On the rear end of a latch's hub sits a piece that limits its turn and keeps the hub from being pulled out forward. Centre everything on the hub's axis, seen from the front with the latch shut.

The hub's journal, 11.9 mm across, passes through a 12.1 mm hole in a sheet steel wall; you lie directly behind that wall, in a space 1.5 mm deep and 21 mm wide. A flat strip slides 0.1 mm behind you. A fixed pin, 4 mm thick, stands 9 mm straight below the axis. The hub must turn 196 degrees anticlockwise from shut, and be stopped by the pin at both ends. Two studs with 2.5 mm shanks tie you to the hub, 3 mm from the axis: one 8 degrees clockwise from straight down, which also drives the strip, and one opposite, whose head is on your side.

Users may twist with 1 N m. We need 20,000 a year, two for each case.

Everything asked for lies in one plane, so a flat disc will do: 1.5 mm DC01, stamped and zinc plated. At 19 mm across it turns freely between walls 21 mm apart.

The fixed pin runs in a recess cut into the rim, 4.2 mm wide on a 9 mm radius. Its ends are set so that the pin, not its clearance, gives the full 196 degrees. They are round like the pin, so the contact spreads: 1 N m at 9 mm is 111 N, about 32 MPa over the 2.5 x 1.4 mm where they meet.

Where the recess runs, the disc is still 6.9 mm in radius. That is 0.85 mm more than the hole in front, so the hub is held all round.

Two 2.6 mm holes take the studs. The one opposite the driving stud is countersunk to 4.3 mm from behind, because a raised head would catch the strip that slides 0.1 mm away.

CAD program (FreeCAD, mm):

```python
"""Cam."""

from math import cos, degrees, radians, sin

import FreeCAD as App
import Part
from FreeCAD import Vector

FIT = 0.1
HUB_Y = -4
CRANK = 3
STUD = 2.5
PAST_CENTRE = 8
CRANK_X, CRANK_Y = -CRANK * sin(radians(PAST_CENTRE)), HUB_Y - CRANK * cos(radians(PAST_CENTRE))
TURN = 180 + 2 * PAST_CENTRE
CAM_T = 1.5
CAM_R = 9.5
CAM_SINK = 4.3
STOP_AT = 9
STOP_D = 4
STUDS = [(CRANK_X, CRANK_Y - HUB_Y), (-CRANK_X, HUB_Y - CRANK_Y)]  # crank pin and rivet, from the hub's axis


def polar(r, angle):
    return Vector(r * cos(radians(angle)), r * sin(radians(angle)), 0)


short = degrees(FIT / STOP_AT)
start, end = 270 - TURN + short, 270 - short
middle = (start + end) / 2
inner = STOP_AT - STOP_D / 2 - FIT
outer = STOP_AT + STOP_D / 2 + FIT
end_r = (outer - inner) / 2

end_tip = polar(STOP_AT, end) + polar(end_r, end + 90)
start_tip = polar(STOP_AT, start) + polar(end_r, start - 90)
arcs = [
    Part.Arc(polar(inner, start), polar(inner, middle), polar(inner, end)),
    Part.Arc(polar(inner, end), end_tip, polar(outer, end)),
    Part.Arc(polar(outer, end), polar(outer, middle), polar(outer, start)),
    Part.Arc(polar(outer, start), start_tip, polar(inner, start)),
]
slot = Part.Face(Part.Wire([arc.toShape() for arc in arcs])).extrude(Vector(0, 0, CAM_T))

cam = Part.makeCylinder(CAM_R, CAM_T)
cam.rotate(Vector(0, 0, 0), Vector(0, 0, 1), 180)  # the seam falls in the slot
cam = cam.cut(slot)
for x, y in STUDS:
    cam = cam.cut(Part.makeCylinder((STUD + FIT) / 2, CAM_T, Vector(x, y, 0)))
cam = cam.cut(Part.makeCone(CAM_SINK / 2, 0, CAM_SINK / 2, Vector(*STUDS[1], 0)))

result = cam
Part.show(result)
```
